- Rear half of a cover over the saddle that hangs a welding gun's cylinder from a robot flange.
- Datum: the saddle's upper face, on the axis of the round post that rises from it, 54 mm across. Forward is positive.
- Post: four upright flutes for a key, 22 across, run down to the saddle. Their axes lie 29.5 from the post's, at 45 degrees to forward.
- Saddle: 54 wide, reaching 92 back. M4 thread through its 8 mm thickness, 48 back.
- Cylinder: 108 across, axis 61 below the datum. Two low screw heads on it, 81 back, reach 28 mm to each side and must be hidden.
- The front half starts 0.2 mm ahead of the post's axis: 62 wide, top 16 above the datum.
- Another cover begins 97 back.
- It must come off without unhooking the gun.
- Spatter, dust, knocks; no other load. 60 a year.

The post stands in the way, so the cover has to part on its axis. This half comes in from behind, drops onto the saddle and ends 0.2 mm short of that axis. Half of a 55 mm hole in its top closes round the post with 0.5 mm to spare, but not at the two flutes on this side. Each leaves an opening about 20 mm wide and 9 mm deep, through which spatter and dust can fall onto the saddle; nothing under the cover moves or seals.

At the parting it matches the front half: 62 mm wide, top 16 mm above the saddle. With 2 mm walls the inside is 58 mm, enough for screw heads that reach 28 mm a side. The skirts are cut to a 54.4 mm radius and follow the cylinder with a 0.4 mm gap. Toward the tail the top drops by 8 mm, and the shell closes 96 mm back, 1 mm before the next cover.

One M4 x 16 screw holds it. A 14 mm boss under the top stands on the saddle, so tightening doesn't bend the shell, and the head sits in an 8.6 mm recess. PA12 is printed, as 60 a year don't pay for a mould.

The model, in FreeCAD:

```python
"""Rear ridge. Z = 0 is the robot flange's face, 117 mm above the saddle's upper face; +Y is forward. The barrel is the cylinder, and the spacer is the post."""

import math

import FreeCAD as App
import Part
from FreeCAD import Vector

CLEAR = {2.5: 2.9, 3: 3.4, 4: 4.5, 5: 5.5, 6: 6.6, 8: 9, 10: 11, 12: 13.5}
GUN_AXIS = -178
BARREL_R = 54
BARREL = 92
BARREL_FLAT = 53
FRONT_FACE = 118
SPACER_R = 27
SADDLE = (54, 184, 8)
SADDLE_TOP = GUN_AXIS + BARREL_FLAT + SADDLE[2]
COVER_WALL = 2
SEAM, RIDGE_SEAMS = (1.2, 0.6), (-44, 60)  # width and depth; y
RIDGE_WIDE = 60
RIDGE_TOP = -101
RIDGE_SCREWS = (-48, 48)


def outline(points, x):
    """A face at x through corners (y, z); a third number rounds that corner."""
    corners = [Vector(x, p[0], p[1]) for p in points]
    bends = []
    for i, p in enumerate(points):
        corner = corners[i]
        if len(p) < 3:
            bends.append([corner])
            continue
        r = p[2]
        back = (corners[i - 1] - corner).normalize()
        ahead = (corners[(i + 1) % len(corners)] - corner).normalize()
        half = back.getAngle(ahead) / 2
        middle = (back + ahead).normalize()
        bends.append([corner + back * (r / math.tan(half)),
                      corner + middle * (r / math.sin(half) - r),
                      corner + ahead * (r / math.tan(half))])
    edges = []
    for i, bend in enumerate(bends):
        edges.append(Part.LineSegment(bends[i - 1][-1], bend[0]).toShape())
        if len(bend) == 3:
            edges.append(Part.Arc(*bend).toShape())
    return Part.Face(Part.Wire(edges))


def block(x0, x1, y0, y1, z0, z1):
    return Part.makeBox(abs(x1 - x0), abs(y1 - y0), abs(z1 - z0), Vector(min(x0, x1), min(y0, y1), min(z0, z1)))


def drill(at, d, depth, above=0.2):
    """The cylinder that a hole down from a point takes away."""
    return Part.makeCylinder(d / 2, depth + above, at - Vector(0, 0, depth))


def ridge(side_view, inside_view, screw_y):
    """Half of the cover on the barrel's back, which closes round the spacer."""
    half = RIDGE_WIDE / 2 + 1
    part = outline(side_view, -half).extrude(Vector(2 * half, 0, 0))
    part = part.makeFillet(2, [e for e in part.Edges
                               if abs(e.CenterOfMass.x) > RIDGE_WIDE / 2 and e.BoundBox.ZMin > -125])
    inside = half - COVER_WALL
    part = part.cut(outline(inside_view, -inside).extrude(Vector(2 * inside, 0, 0)))
    post = Part.makeCylinder(7, RIDGE_TOP - SADDLE_TOP - 1, Vector(0, screw_y, SADDLE_TOP))
    part = part.fuse(post).removeSplitter()

    screw = Vector(0, screw_y, RIDGE_TOP)
    part = part.cut(drill(screw, 8.6, 6))
    part = part.cut(drill(screw, CLEAR[4], 20))
    part = part.cut(drill(Vector(0, 0, RIDGE_TOP + 10), 2 * SPACER_R + 1, 20))
    part = part.cut(Part.makeCylinder(BARREL_R + 0.4, FRONT_FACE + 1 + BARREL + 10,
                                      Vector(0, -BARREL - 10, GUN_AXIS), Vector(0, 1, 0)))
    for side in (-1, 1):
        for y in RIDGE_SEAMS:
            part = part.cut(block(side * (half - SEAM[1]), side * RIDGE_WIDE,
                                  y - SEAM[0] / 2, y + SEAM[0] / 2, GUN_AXIS, 0))
    return part.removeSplitter()


low, w = GUN_AXIS + 44, COVER_WALL
result = ridge([(-0.2, low), (-0.2, RIDGE_TOP), (-60, RIDGE_TOP, 10), (-72, RIDGE_TOP - 7, 10), (-BARREL - 4, RIDGE_TOP - 8, 3), (-BARREL - 4, low)],
               [(1, low - 1), (1, RIDGE_TOP - w), (-59, RIDGE_TOP - w), (-71, RIDGE_TOP - 7 - w), (w - BARREL - 4, RIDGE_TOP - 8 - w), (w - BARREL - 4, low - 1)], RIDGE_SCREWS[0])
Part.show(result)
```
